- Joins both legs of a drone's landing gear to the underside of its hull.
- Datum: centre of the hull's flat underside, z up, x to the side.
- Four M3 threads above the hull's floor, at (±44.5, ±5.5).
- Legs: carbon tubes of 14 mm, leaning 22° from vertical in the x-z plane. Their axes pass x = ±65.5 at z = -4.5, where the tubes end, and x = ±74.8 at z = -27.7.
- The skids at their feet stand at x = ±158. In a 2 g landing each takes 70 N upward.
- Battery cradle below: within x = ±38 there is a passage 26 mm wide along y and 10 mm deep.
- Legs must come out for replacement, and must not be crushed or drilled.
- Outdoor use, grass and dust. Make 100 a year.

Both legs try to spread, with equal and opposite moments. If one beam joins them, the moments cancel in it and the hull's floor only feels the lift.

I mill it from 6061-T6, 20 mm wide and 8 mm deep across the middle, which passes the cradle with room to spare. A 66 x 9 mm slot saves weight. Beside it the beam carries 70 N x 113.5 mm = 7.9 N·m on 11 x 8²/6 = 117 mm³, or 68 MPa, well under the alloy's yield.

At the ends the beam deepens to sockets of 14.05 mm bore that hold the last 25 mm of each leg. A saw cut opens each socket on its inner side, and one M3 bolt across the cut pinches the tube all round. So the carbon needs no hole. The bolt sits 10.5 mm from the leg's axis, as close as the bore allows with about 2 mm of wall.

The cut is drawn for an 80 mm saw centred at x = ±45 and z = -50. A 50 mm saw could open the bore about as far up, but the socket's inner corner would lie only 6.8 mm from its centre, where its collars must turn. The larger saw leaves 20 mm for the collars, opens the lower 18 mm of the bore, and stays 2 mm below the beam.

The part in build123d (millimetres):

```python
"""Leg yoke. One beam under the hull with a slit socket for each leg, so that the legs' moments cancel in it."""

import math
from build123d import *

CLEAR = {2.5: 2.7, 3: 3.2, 4: 4.3}       # close clearance holes
HULL_Z = 247.5
RAIL_NUT_X = 44.5
RAIL_YOKE = (-5.5, 5.5)
SKID_X = 158
LEG_D = 14
LEG_SPLAY = 22
PAD_D = 28
SKID_Z = PAD_D / 2
LEG_TO = 247
LEG_PLAY = 0.05
SOCKET_FROM, SOCKET_W, SOCKET_MOUTH, YOKE_W, YOKE_T, YOKE_BLEND = 222, 17.5, 0.5, 20, 8, 8
YOKE_SLOT_L, YOKE_SLOT_W, YOKE_ARCH_X = 66, 9, 58
LEG_BOLT, SLIT_W, SLIT_R = (-10.5, 227), 1.5, 40   # the pinch bolt, beside and along the leg; the saw cut that it closes
SLIT_X, SLIT_Z = 45, -50                         # the saw's centre, which leaves its collars 20 to the socket's corner
UP = (Align.CENTER, Align.CENTER, Align.MIN)


def on_rails(places):
    return [(x, y) for x in (RAIL_NUT_X, -RAIL_NUT_X) for y in places]


LEG = [Rot(0, 0, turn) * Pos(SKID_X, 0, SKID_Z) * Rot(0, -LEG_SPLAY, 0) for turn in (0, 180)]
YOKE_HOLES = on_rails(RAIL_YOKE)


def mirrored(half):
    return [(-x, y) for x, y in reversed(half)]


def on_leg(across, along):
    """(x, z) in the yoke of a place beside the right leg's axis."""
    p = (LEG[0] * Pos(across, 0, along)).position
    return p.X, p.Z - HULL_Z


def yoke_profile():
    (x, z), slope = on_leg(SOCKET_W / 2, SOCKET_FROM), math.tan(math.radians(LEG_SPLAY))
    side = [(YOKE_ARCH_X, -YOKE_T), (YOKE_ARCH_X, z - (x - YOKE_ARCH_X) * slope), (x, z), (x + z * slope, 0)]
    with BuildSketch(Plane.XZ) as profile:
        Polygon(*side, *mirrored(side), align=None)
        fillet([v for v in profile.vertices() if abs(v.Y + YOKE_T) < 0.01], YOKE_BLEND)
    return profile.sketch


r = (LEG_D + LEG_PLAY) / 2
with BuildPart() as yoke:
    extrude(yoke_profile(), amount=YOKE_W / 2, both=True)
    for leg in LEG:
        socket = Pos(0, 0, -HULL_Z) * leg
        with Locations(socket * Pos(0, 0, SOCKET_FROM)):
            Cylinder(r, LEG_TO - SOCKET_FROM, align=UP, mode=Mode.SUBTRACT)
            Cone(r + SOCKET_MOUTH, r, SOCKET_MOUTH, align=UP, mode=Mode.SUBTRACT)
        with Locations(socket * Pos(LEG_BOLT[0], 0, LEG_BOLT[1])):
            Cylinder(CLEAR[3] / 2, YOKE_W, rotation=(90, 0, 0), mode=Mode.SUBTRACT)
    with Locations((-SLIT_X, 0, SLIT_Z), (SLIT_X, 0, SLIT_Z)):
        Cylinder(SLIT_R, SLIT_W, rotation=(90, 0, 0), mode=Mode.SUBTRACT)
    with BuildSketch():
        SlotOverall(YOKE_SLOT_L, YOKE_SLOT_W)
        with Locations(*YOKE_HOLES):
            Circle(CLEAR[3] / 2 + 0.1)
    extrude(amount=-YOKE_T, mode=Mode.SUBTRACT)

result = yoke.part
```
